Belly half of a 70 g toy quadcopter; 100,000 a year. Datum: craft centre at the seam with the upper frame, nose −y, z up, mm.

- Seam outline: hull 66 × 36, y −39 to 27, where its tail is open for the battery and its plug; four diagonal arms, 19 wide narrowing to 12; pods 17.2 across at radius 65.
- Motors: cans 8.5 × 20, rear end z −13.6, held against turning; 1.9 W each, cooled by air from above. Propellers are pressed on from above.
- Battery 20 × 38 × 8, underside z −8.5, y −11 to 27; enters from the tail, held and released by hand. A 2 thick foam pad, glued to the bay's front wall and squeezed to 1.3, keeps it against its latch.
- Bay roof and board: 1.4 screws at (±13.2, ±9), seat z 0; skirts down to z −3.5 at x ±11.
- Camera: 1.4 screws at (±13.2, −9), face z −9.5; plug passage at (0, −16.9).
- On each arm: skid screw 1.7 at radius 26, seat z −7, where the upper frame's post comes down to z −4; oval lamp 12 × 5.8 at radius 41, seat z −4; guard screw 1.7 at radius 55.5, seat z 1.6.
- Switch knob at x 18, z −1.
- Falls of 1.5 m.

Falls and self-tapping screws both suit ABS, moulded as one open tub with 1 mm walls so that the core lifts straight out.

Four ribs in each pod grip the can 0.05 mm tight and stop it turning. Their ledge under the can's end takes the push of fitting a propeller. A cross of two 8 × 2.6 mm slots in the pod's foot lets the cooling air out.

The battery bay needs no door. Two slots free a 5 mm wide tongue in the floor, with a hook 1.5 mm high just behind the battery. The hook stands 15 mm from the tongue's root, so pressing it clear strains the 1 mm floor by 1.5 × 1 × 1.5/15² = 1%, which ABS bears repeatedly. A notch beside the tongue gives the thumb a hold on the battery.

The bay's side walls continue inside the tub and tie in the board's screw posts. Pilot holes are 1.1 mm for the 1.4 screws and 1.35 mm for the 1.7 ones. The skid screws only pass through, in 1.9 mm holes.

The model, in build123d:

```python
"""Lower frame."""

import functools
import math
from bisect import bisect
from itertools import accumulate
from build123d import *

WALL = 1.0
DRAFT = 1.0
REACH = 65  # from the centre to a motor shaft
ARMS = {"rear left": 45, "rear right": 135, "front right": 225, "front left": 315}
HULL = [(y, -half, half, low, high, (2.3, 3.2), 0) for y, half, low, high in (
    (-39, 13.5, -5, 10), (-14, 17, -8, 11.8), (-3, 18, -8.5, 12.2), (9, 17.4, -8.5, 11.6), (19, 15, -8.2, 10), (38, 12, -7, 8))]
HULL_ENDS = dict(start=(13, "dome"), end=(11, "dome"))
ARM = [(r, -half, half, low, high, (1.9, 3.5), 0) for r, half, low, high in (
    (10, 9.4, -6.4, 8), (21, 8.7, -6.2, 8.4), (37, 7.3, -5.7, 5.9), (51, 6.3, -5.5, 3.7), (62, 6, -5.4, 2.9))]
POD_R, POD_FOOT_R, POD_FOOT, POD_KNEE, POD_TOP = 8.6, 5, -15.5, -4, 3.6
TURRET_R, TURRET_TOP = 5.3, 7.5
MOTOR_D = 8.5
MOTOR_L = 20
MOTOR_FACE = TURRET_TOP - WALL - 0.1
CRADLE_TOP, CRADLE_CRUSH = -6, 0.05  # each of the cradle's four ribs stands this far into the can
OUTLET_L, OUTLET_W = 8, 2.6  # a cross in each pod's foot lets the air out
BODY_PILOT = 1.35
BODY_CLEAR = 1.9
BODY_BOSS = 3.7
SMALL_PILOT = 1.1
SMALL_BOSS = 3.2
GUARD_SCREW_R, GUARD_POST_TOP = 55.5, 1.6
SKID_SCREW_R, SKID_SEAT, SKID_POST_TOP = 26, -7, -4
LAMP_R = 41
LAMP_SEAT = -4
LAMP_L = 12
LAMP_W = 5.8
CELL_L = 38
CELL_FRONT = -11
BAY_HALF, BAY_BOTTOM, BAY_TOP, BAY_FRONT, BAY_REAR, BAY_WALL = 10.4, -9.5, -3.5, -12.3, CELL_FRONT + CELL_L, 1.2
BAY_FLOOR = BAY_BOTTOM + WALL
TONGUE_X, TONGUE_W, TONGUE_ROOT, TONGUE_GAP, TONGUE_TAIL, HOOK_H, HOOK_L = 5.6, 5, 12, 1.2, 5.5, 1.5, 3.1  # the cell's latch
THUMB_NOTCH = (-8.5, 16)  # its far side and its front end; the tongue is its near side
BOARD_Z = 1
ROOF_T = 1
ROOF_Z = BOARD_Z - ROOF_T
BOARD_SCREWS = [(x, y) for x in (-13.2, 13.2) for y in (-9, 9)]
SWITCH_X = 13.8
SWITCH_BODY = (4.2, 8.6, 4)
SWITCH_THROW = 2
CAMERA_SOCKET_Y = -16.8
SKID_PAD_D = 6
CAMERA_EARS = [p for p in BOARD_SCREWS if p[1] < 0]


def section(x, y0, y1, z0, z1, n, mid, slope, side):
    """The outline across X at x: y0 to y1 wide at height mid, z0 to z1 high. n: 2 an ellipse, 3 full, 6 nearly square; (above, below) if they differ. Both halves lean in from mid by slope, the draft."""
    y, half, edges = (y0 + y1) / 2, (y1 - y0) / 2, []
    for high, power in zip((z1 - mid, z0 - mid), n if isinstance(n, tuple) else (n, n)):
        if abs(high) < 1e-6:
            edges.append(Edge.make_line((x, y1, mid), (x, y0, mid)))
            continue
        lean = min(slope * abs(high), 0.6 * half)
        turns = [k * math.pi / 400 for k in range(401)]
        rise = [abs(math.sin(t)) ** (2 / power) if 0 < k < 400 else 0 for k, t in enumerate(turns)]
        fine = [Vector(x, y + (half - lean * r) * math.copysign(abs(math.cos(t)) ** (2 / power), math.cos(t)), mid + high * r) for t, r in zip(turns, rise)]
        run = [0, *accumulate((b - a).length for a, b in zip(fine, fine[1:]))]
        spots = [(bisect(run, s := run[-1] * k / 12) - 1, s) for k in range(1, 12)]
        points = [fine[0], *(fine[i] + (fine[i + 1] - fine[i]) * ((s - run[i]) / (run[i + 1] - run[i])) for i, s in spots), fine[-1]]
        ways = [Vector(0, -lean, way * high).normalized() * (run[-1] / 12) for way in (1, -1)]
        edges.append(Edge.make_spline(points, ways, parameters=list(range(13)), scale=False))
    return Wire([edges[side < 0], Edge.make_line((x, y0, mid), (x, y1, mid))] if side else edges)


def rounded(s, depth, how):
    """Rows that close the end s over depth: a "dome", a barrel about "y" or "z" (which narrows at its tip, for draft), or "flat" with an edge of that radius."""
    x, y0, y1, z0, z1, n, mid = s
    y, out = (y0 + y1) / 2, []
    for f in (0.12, 0.2, 0.3, 0.4, 0.5, 0.6, 0.7, 0.8, 0.87, 0.93, 0.97, 0.99, 1):
        fy, fz = {"dome": (f, f), "y": (1, f), "z": (f, 1 - (1 - f) ** 4 * 1.3), "flat": (1, 1)}[how]
        edge = abs(depth) * (1 - f) * (how == "flat")
        out.append((x + depth * (1 - math.sqrt(1 - f * f)), y + (y0 - y) * fy + edge, y + (y1 - y) * fy - edge, mid + (z0 - mid) * fz + edge, mid + (z1 - mid) * fz - edge, n, mid))
    return out


def even(rows):
    """Rows at even steps, on curves that pass through the given ones and never overshoot them: a loft through uneven sections bulges."""
    flat = [(*r[:5], *(r[5] if isinstance(r[5], tuple) else (r[5], r[5])), r[6]) for r in rows]
    steps = [math.hypot(b[0] - a[0], max(abs(v - u) for u, v in zip(a[1:5], b[1:5]))) for a, b in zip(flat, flat[1:])]
    rates = [[(v - u) / h for u, v in zip(a, b)] for a, b, h in zip(flat, flat[1:], steps)]
    slopes = [rates[0], *([2 * p * q / (p + q) if p * q > 0 else 0 for p, q in zip(a, b)] for a, b in zip(rates, rates[1:])), rates[-1]]
    out, count = [], min(max(round(sum(steps) / 15), 20), 40)
    for i in range(count):
        s, k = i * sum(steps) / (count - 1), 0
        while k < len(steps) - 1 and s > steps[k]:
            s, k = s - steps[k], k + 1
        t, h = s / steps[k], steps[k]
        r = [(1 + 2 * t) * (1 - t) ** 2 * a + t * (1 - t) ** 2 * h * p + t * t * (3 - 2 * t) * b + t * t * (t - 1) * h * q for a, b, p, q in zip(flat[k], flat[k + 1], slopes[k], slopes[k + 1])]
        out.append((*r[:5], (r[5], r[6]), r[7]))
    return out


def laid(rows, wall, start, end, past):
    rows = [(*r[:5], r[5] if len(r) > 5 else 2.5, r[6] if len(r) > 6 else (r[3] + r[4]) / 2) for r in rows]
    if wall:
        slope = lambda k, i: (rows[min(k + 1, len(rows) - 1)][i] - rows[max(k - 1, 0)][i]) / (rows[min(k + 1, len(rows) - 1)][0] - rows[max(k - 1, 0)][0])
        rows = [(r[0], *(r[i] + wall * math.hypot(1, slope(k, i)) * (1 if i % 2 else -1) for i in range(1, 5)), *r[5:]) for k, r in enumerate(rows)]
    for way, how in ((1, start), (-1, end)):
        first, rest = (rows[0], rows[1:]) if way > 0 else (rows[-1], rows[-2::-1])
        first = (first[0] + way * (wall if how else -past * bool(wall)), *first[1:])
        rows = ((rounded(first, way * max(how[0] - wall, 1), how[1]) if how else [first]) + rest)[::way]
    return even(rows)


def body(rows, wall=0.0, start=None, end=None, side=0, past=1.0, draft=1.5, at=Plane.XY):
    """A smooth solid along X through rows (x, y0, y1, z0, z1, n, mid); n and mid may be left off; mid = z0 (a flat bottom) is for solid bodies with square or dome ends only.
    start, end: (depth, "dome", "y", "z" or "flat") closes that end inside the first or last x, round or with an edge radius, and the next row lies further in than depth; None cuts it square and leaves it open.
    With wall: the room inside, which runs past an open end. side: 1 or -1 gives only what lies above or below mid; a room then reaches 1 past it, so that a half shell is the one less the other. at: where X, Y and Z lie."""
    rows = [(*r[:6], r[6] - side * bool(wall)) for r in laid(rows, wall, start, end, past)]
    near = [(rows[max(k - 1, 0)], rows[min(k + 1, len(rows) - 1)]) for k in range(len(rows))]
    steep = [min(math.hypot(1, max(abs(b[1] - a[1]), abs(b[2] - a[2])) / (b[0] - a[0])), 4) for a, b in near]
    return Solid.make_loft([at * section(*r, math.tan(math.radians(draft)) * s, side) for r, s in zip(rows, steep)])


ALONG_Y = Plane(origin=(0, 0, 0), x_dir=(0, 1, 0), z_dir=(0, 0, 1))


def each_arm(r=0.0):
    return PolarLocations(r, len(ARMS), min(ARMS.values()))


def post(d, tip, root, at=(0, 0), draft=0.6):
    """A round boss or core pin, d across at its tip, that widens toward its root."""
    length = abs(root - tip)
    return Solid.make_cone(d / 2, d / 2 + length * math.tan(math.radians(draft)), length, Plane((*at, tip), z_dir=(0, 0, root - tip)))


def rib(w, l, tip, root, at=(0, 0), draft=0.6):
    """An oblong rib, pad or pocket, w by l at its tip, that widens toward its root."""
    grow = 2 * abs(root - tip) * math.tan(math.radians(draft))
    return Solid.make_loft([Wire.make_rect(w + g, l + g, Plane((*at, z))) for z, g in ((tip, 0), (root, grow))], True)


def turned(points, radii=()):
    """A body of revolution about z through (r, z); radii rounds the corners at those places in the list."""
    with BuildPart(mode=Mode.PRIVATE) as part:
        with BuildSketch(Plane.XZ) as profile:
            Polygon(*points, align=None)
            for k, radius in radii:
                fillet(profile.vertices().sort_by_distance((*points[k], 0))[0], radius)
        revolve(profile.sketch, Axis.Z)
    return part.part.solid()


@functools.cache
def hull(side, wall=0.0):
    return body(HULL, wall, side=side, at=ALONG_Y, **HULL_ENDS)


@functools.cache
def arm(side, wall=0.0, grow=0.0):
    """Half an arm along x; the upper half is shut at its root."""
    rows = [(r, y0 - grow, y1 + grow, low, high + grow, n, mid - 5 * grow) for r, y0, y1, low, high, n, mid in ARM]
    if wall and side > 0:
        rows[0] = (rows[0][0] + wall, *rows[0][1:])
    return body(rows, wall, side=side, past=0)


@functools.cache
def pod(side, wall=0.0):
    """Half a motor pod: the tapering foot, or the shoulder with the motor's turret."""
    rim, past = POD_R - wall, -side * bool(wall)
    if side < 0:
        return turned([(0, past), (rim, past), (rim - 0.15, POD_KNEE), (POD_FOOT_R - 0.74 * wall, POD_FOOT + wall), (0, POD_FOOT + wall)], [(2, 6), (3, 1.8 - wall)])
    neck = TURRET_R - wall
    return turned([(0, past), (rim, past), (rim - 0.15, POD_TOP - wall), (neck + 0.03, POD_TOP - wall), (neck - 0.01, TURRET_TOP - wall), (0, TURRET_TOP - wall)],
                  [(2, 1.7 - wall)] + [(4, 0.9)] * (not wall))


def bay(wall=0.0):
    """The cell's bay under the belly; its room runs out at the tail."""
    side = BAY_WALL * (1 - wall / WALL)
    front, rear = BAY_FRONT - side, BAY_REAR + 30 * bool(wall)
    return rib(2 * (BAY_HALF + side), rear - front, BAY_BOTTOM + wall, 1.5 * bool(wall), (0, (front + rear) / 2))


def lower_body(wall=0.0):
    with BuildPart(mode=Mode.PRIVATE) as part:
        add(hull(-1, wall))
        with each_arm():
            add(arm(-1, wall))
        with each_arm(REACH):
            add(pod(-1, wall))
    return part.part


def motor_cradle():
    """Four ribs that the motor is pressed between, down to their ledge, which also takes the force of pressing a propeller on."""
    seat, grip = MOTOR_FACE - MOTOR_L, MOTOR_D / 2 - CRADLE_CRUSH
    with BuildPart(mode=Mode.PRIVATE) as cradle:
        with PolarLocations(0, 4, 45):
            add(rib(6.2, 0.9, CRADLE_TOP, POD_FOOT + 0.4, (5.9, 0), 0.5))
        add(pod(-1, WALL / 2), mode=Mode.INTERSECT)
        add(turned([(0, seat), (grip - 0.04, seat), (grip + 0.025, CRADLE_TOP - 0.6), (grip + 0.7, CRADLE_TOP + 0.1), (0, CRADLE_TOP + 0.1)]), mode=Mode.SUBTRACT)
    return [Pos(REACH, 0) * solid for solid in cradle.solids()]


def lower_notches():
    """The open tail, and the notch for the switch's knob."""
    return [rib(28.6, 30, BAY_BOTTOM - 1, 2, (0, BAY_REAR + 15)), rib(6, SWITCH_THROW + 3, BOARD_Z - SWITCH_BODY[2] / 2 - 1.5, 2, (SWITCH_X + 4.5, 0))]


with BuildPart() as frame:
    # The tub with its bay, and the bosses that the camera is screwed to
    add(lower_body())
    add([bay(), *(post(SMALL_BOSS + 0.4, BAY_BOTTOM, -4, at, DRAFT) for at in CAMERA_EARS), *(rib(2.2, SMALL_BOSS, BAY_BOTTOM, -4, (x * 0.9, y), DRAFT) for x, y in CAMERA_EARS)])
    add(lower_body(WALL), mode=Mode.SUBTRACT)
    # The bay's wall goes on inside, and ties the posts of the flight board
    front = BAY_FRONT - BAY_WALL + 0.15
    add([rib(2 * (BAY_HALF + BAY_WALL - 0.15), BAY_REAR - front, BAY_TOP, BAY_FLOOR + 0.5, (0, (front + BAY_REAR) / 2)),
         *(post(SMALL_BOSS, ROOF_Z, -6.6, at, DRAFT) for at in BOARD_SCREWS), *(rib(2.2, SMALL_BOSS - 0.2, BAY_TOP, -6.6, (x * 0.9, y), DRAFT) for x, y in BOARD_SCREWS)])
    add([bay(WALL),
         *lower_notches(),
         *(post(SMALL_PILOT, ROOF_Z - 4, BOARD_Z, at) for at in BOARD_SCREWS),
         *(post(SMALL_PILOT, BAY_BOTTOM + 4.6, BAY_BOTTOM - 1, at) for at in CAMERA_EARS),
         *(rib(TONGUE_GAP, 20, BAY_BOTTOM - 1, BAY_FLOOR + 1, (TONGUE_X + x * (TONGUE_W + TONGUE_GAP) / 2, TONGUE_ROOT + 10)) for x in (-1, 1)),  # slots that free a sprung tongue
         rib(11, 6.4, BAY_FLOOR + 3, BAY_BOTTOM - 1, (0, CAMERA_SOCKET_Y - 0.1))], mode=Mode.SUBTRACT)  # way for the camera's plug
    # The tongue's hook stands square behind the cell, and is ramped toward the tail, where a finger presses it down
    end = BAY_REAR + 0.05
    with BuildSketch(Plane.YZ.offset(TONGUE_X)) as latch:
        Polygon((BAY_REAR - 1, BAY_BOTTOM), (BAY_REAR + TONGUE_TAIL, BAY_BOTTOM), (BAY_REAR + TONGUE_TAIL, BAY_FLOOR), (end + HOOK_L, BAY_FLOOR),
                (end + 0.5, BAY_FLOOR + HOOK_H), (end, BAY_FLOOR + HOOK_H), (end, BAY_FLOOR), (BAY_REAR - 1, BAY_FLOOR), align=None)
    extrude(latch.sketch, amount=TONGUE_W / 2 - 0.1, both=True)
    # Beside it the floor is notched: a thumb pushes the cell home, and draws it out
    with BuildSketch(Plane.XY.offset(BAY_BOTTOM)) as notch:
        with Locations(THUMB_NOTCH):
            RectangleRounded(TONGUE_X - TONGUE_W / 2 - 0.3 - THUMB_NOTCH[0], 20, 3, align=(Align.MIN, Align.MIN))
    extrude(notch.sketch, amount=2 * WALL, mode=Mode.SUBTRACT)
    # In each arm: posts of the guard's and the skid's screws, the light cover's seat and window, the motor's cradle
    with BuildSketch(Plane.XY.offset(LAMP_SEAT)) as seats:
        with each_arm(LAMP_R):
            SlotOverall(LAMP_L + 5, LAMP_W + 2)
    extrude(seats.sketch, amount=-1)
    with each_arm():
        add([post(BODY_BOSS, GUARD_POST_TOP, -4.9, (GUARD_SCREW_R, 0), DRAFT), post(SKID_PAD_D, SKID_SEAT, -5.5, (SKID_SCREW_R, 0), 5),
             post(BODY_BOSS + 0.4, SKID_POST_TOP, -5.6, (SKID_SCREW_R, 0)), *motor_cradle()])
        add([post(BODY_PILOT, -3.8, GUARD_POST_TOP + 1, (GUARD_SCREW_R, 0)), post(BODY_CLEAR, SKID_SEAT - 1, 0, (SKID_SCREW_R, 0), 0.3)], mode=Mode.SUBTRACT)
    with BuildSketch(Plane.XY.offset(LAMP_SEAT)) as windows:
        with each_arm(LAMP_R):
            Ellipse(LAMP_L / 2 + 0.15, LAMP_W / 2 + 0.15)
    extrude(windows.sketch, amount=-4, mode=Mode.SUBTRACT)
    with BuildSketch(Plane.XY.offset(POD_FOOT)) as vents:
        with each_arm(REACH), PolarLocations(0, 2, 0, 180):
            SlotOverall(OUTLET_L, OUTLET_W)
    extrude(vents.sketch, amount=2 * WALL, mode=Mode.SUBTRACT)

result = frame.part
```
